The adapter stays on a pallet and carries the pins by which a robot picks it up. Joint plane x = 0, x toward the robot; (y, z) from the clamping pin's axis.

- Clamping pin: 40 mm shoulder at x = 0, 24.99 mm spigot 5 long. An M12×30 cap screw with a washer 19.6 × 2 pulls it from the pallet side with 42 kN; 20 mm of thread must engage.
- Index pins: shanks 10.02 mm, ends at x = −10, at (±52, 0).
- Robot half: flat contact at x = 0; flanks at y = ±63, spreading 25° a side toward the robot.
- Pallet: M8×40 cap screws into its end at (±35.5, 0); M10×16 button screws into its underside at y = ±65, 12 mm from that end. Underside at z = −19.5.

Room: pallet end within 40 mm of the joint, 60 mm inward under the pallet, 13 mm deep. Payload 300 kg, centred 200 mm from the pallet's end. Coolant. 500 a year.

Screws into both the end and the underside of the pallet call for an L. I mill it from 7075-T6, as the robot carries it, and hard anodise it.

The upright is 27.5 mm thick, and the M12 screw decides that. Its counterbore, 20 mm wide and 14.5 mm deep, puts the screw 20 mm into the pin and its head 0.5 mm below the pallet's face. A 7.7 mm web remains between the counterbore and the spigot's seat; 42 kN shears it at 42,000 / (π × 19.6 × 7.7) = 89 MPa.

The M8 heads sink in from the joint side, so they can be reached once the robot has left. The foot is 11.5 mm thick and 54 mm long, and takes the M10 heads flush.

Two horns, 14.5 mm long, have flanks at the robot half's 25° with 0.1 mm of play at the joint plane, so they don't locate it. Nor do they guide it in: the clamping pin stands out 35 mm and is in its socket first, with 1 mm of play a side, while the horns reach the flanks with 0.1 + 14 × tan 25° = 6.6 mm. They back up the index pins: should these fail, the horns stop the pallet's roll at about 0.2°. The pin seats are bored in one set-up with the horns, and masked for the anodising: a coat 0.03 mm thick would close them by about 0.03 mm, and the spigot has only 0.01 mm of play.

The part in FreeCAD (millimetres):

```python
"""Adapter."""

import FreeCAD as App
import Part
from FreeCAD import Vector
from math import radians, sin, sqrt, tan

SIDES = (-1, 1)
LEAD = 0.5  # lead-in chamfer of seats and spigots
EDGE = 0.3  # lead-in chamfer of small holes
LENGTH = 159
HEIGHT = 62
END, TOP = LENGTH / 2, HEIGHT / 2
FLANK_Y, FLANK_ANGLE, FLANK_PLAY = 63, 25, 0.1  # the flanks back up the index pins
FLANK_SLOPE = tan(radians(FLANK_ANGLE))
M8_HOLE, M8_SINK = 8.5, 13.5
SPIGOT_D = 25
BUSH_Y = 52
UPRIGHT_T, HORN_L, ADAPTER_R, HORN_ROOT_R = 27.5, 14.5, 10, 1
FOOT_T, FOOT_TIP_X, FOOT_TIP_Y, FOOT_CORNER_X, FOOT_HOLLOW_R, FOOT_CHAMFER = 11.5, -81.5, 45, -47.5, 70, 4
TIE_Y, TIE_SEAT_X = 35.5, -12
FOOT_SCREW_X, FOOT_SCREW_Y = -39.5, 65
M10_HOLE, M10_SINK, M10_SINK_DEPTH = 10.5, 18.5, 5.6
PIN_SINK_D = 20  # takes an M12 head
PIN_SINK_DEPTH, M12_HOLE, SPIGOT_SEAT = 14.5, 13, 5.3
INDEX_D = 10
INDEX_SEAT = 10
BUSHES = [(s * BUSH_Y, 0) for s in SIDES]
TIES = [(s * TIE_Y, 0) for s in SIDES]
FOOT_SCREWS = [(FOOT_SCREW_X, s * FOOT_SCREW_Y) for s in SIDES]


def outline(corners):
    """The face inside these corners, each rounded with its radius."""
    bends = []
    for i, (point, radius) in enumerate(corners):
        if not radius:
            bends.append((point, None, point))
            continue
        back = (corners[i - 1][0] - point).normalize()
        ahead = (corners[(i + 1) % len(corners)][0] - point).normalize()
        inward = (back + ahead).normalize()
        half_angle = back.getAngle(ahead) / 2
        reach = radius / tan(half_angle)
        middle = point + inward * (radius / sin(half_angle) - radius)
        bends.append((point + back * reach, middle, point + ahead * reach))

    edges = []
    for i, (start, middle, end) in enumerate(bends):
        if middle is not None:
            edges.append(Part.Arc(start, middle, end).toShape())
        edges.append(Part.LineSegment(end, bends[(i + 1) % len(bends)][0]).toShape())
    return Part.Face(Part.Wire(edges))


def hole(*steps, lead=0):
    """A stepped hole down from z = 0: (diameter, depth) for each step, a lead-in at its mouth, and a flat bottom."""
    profile, z = [(0, 0)], -lead
    if lead:
        profile.append((steps[0][0] / 2 + lead, 0))
    for d, depth in steps:
        profile += [(d / 2, z), (d / 2, -depth)]
        z = -depth
    profile += [(0, z), (0, 0)]
    face = Part.Face(Part.makePolygon([Vector(r, 0, z) for r, z in profile]))
    return face.revolve(Vector(0, 0, 0), Vector(0, 0, 1), 360)


def cut(shape, tool, mouths, out):
    """Cuts the hole at each of these places, with its mouth looking out that way."""
    turn = App.Rotation(Vector(0, 0, 1), out)
    for mouth in mouths:
        shape = shape.cut(tool.transformed(App.Placement(mouth, turn).toMatrix()))
    return shape


def on_x(x, places):
    return [Vector(x, y, z) for y, z in places]


def on_z(z, places):
    return [Vector(x, y, z) for x, y in places]


FRONT = Vector(-1, 0, 0)
REAR = Vector(1, 0, 0)
DOWN = Vector(0, 0, -1)

# The section seen from the pallet: round corners above, chamfers below
half = [(END - FOOT_CHAMFER, -TOP, 0), (END, FOOT_CHAMFER - TOP, 0), (END, TOP, ADAPTER_R)]
section = half + [(-y, z, r) for y, z, r in half[::-1]]
adapter = outline([(Vector(FOOT_TIP_X, y, z), r) for y, z, r in section]).extrude(REAR * (HORN_L - FOOT_TIP_X))

# Step for the pallet, and the foot's hollow corners
adapter = adapter.cut(Part.makeBox(-UPRIGHT_T - FOOT_TIP_X, LENGTH, HEIGHT, Vector(FOOT_TIP_X, -END, FOOT_T - TOP)))
tip = Vector(FOOT_TIP_X, FOOT_TIP_Y, -TOP)
corner = Vector(FOOT_CORNER_X, END, -TOP)
outer = Vector(FOOT_TIP_X, END, -TOP)
chord = corner - tip
sagitta = FOOT_HOLLOW_R - sqrt(FOOT_HOLLOW_R**2 - (chord.Length / 2) ** 2)
middle = (tip + corner) * 0.5 + Vector(chord.y, -chord.x, 0).normalize() * sagitta
hollow = Part.Face(Part.Wire([
    Part.Arc(tip, middle, corner).toShape(),
    Part.LineSegment(corner, outer).toShape(),
    Part.LineSegment(outer, tip).toShape(),
])).extrude(Vector(0, 0, HEIGHT))
adapter = adapter.cut(hollow)
adapter = adapter.cut(hollow.mirror(Vector(0, 0, 0), Vector(0, 1, 0)))

# Recess between the horns
root = FLANK_Y + FLANK_PLAY
half = [(0, root, HORN_ROOT_R), (HORN_L, root + HORN_L * FLANK_SLOPE, 0)]
recess = half + [(x, -y, r) for x, y, r in half[::-1]]
adapter = adapter.cut(outline([(Vector(x, y, -TOP), r) for x, y, r in recess]).extrude(Vector(0, 0, HEIGHT)))

# Seats of the pins, and the screws
adapter = cut(adapter, hole((SPIGOT_D, SPIGOT_SEAT), (M12_HOLE, UPRIGHT_T), lead=LEAD), [Vector(0, 0, 0)], REAR)
adapter = cut(adapter, hole((INDEX_D, INDEX_SEAT), lead=EDGE), on_x(0, BUSHES), REAR)
adapter = cut(adapter, hole((PIN_SINK_D, PIN_SINK_DEPTH)), [Vector(-UPRIGHT_T, 0, 0)], FRONT)
adapter = cut(adapter, hole((M8_SINK, -TIE_SEAT_X), (M8_HOLE, UPRIGHT_T)), on_x(0, TIES), REAR)
adapter = cut(adapter, hole((M10_SINK, M10_SINK_DEPTH), (M10_HOLE, FOOT_T)), on_z(-TOP, FOOT_SCREWS), DOWN)

result = adapter.removeSplitter()
Part.show(result)
```
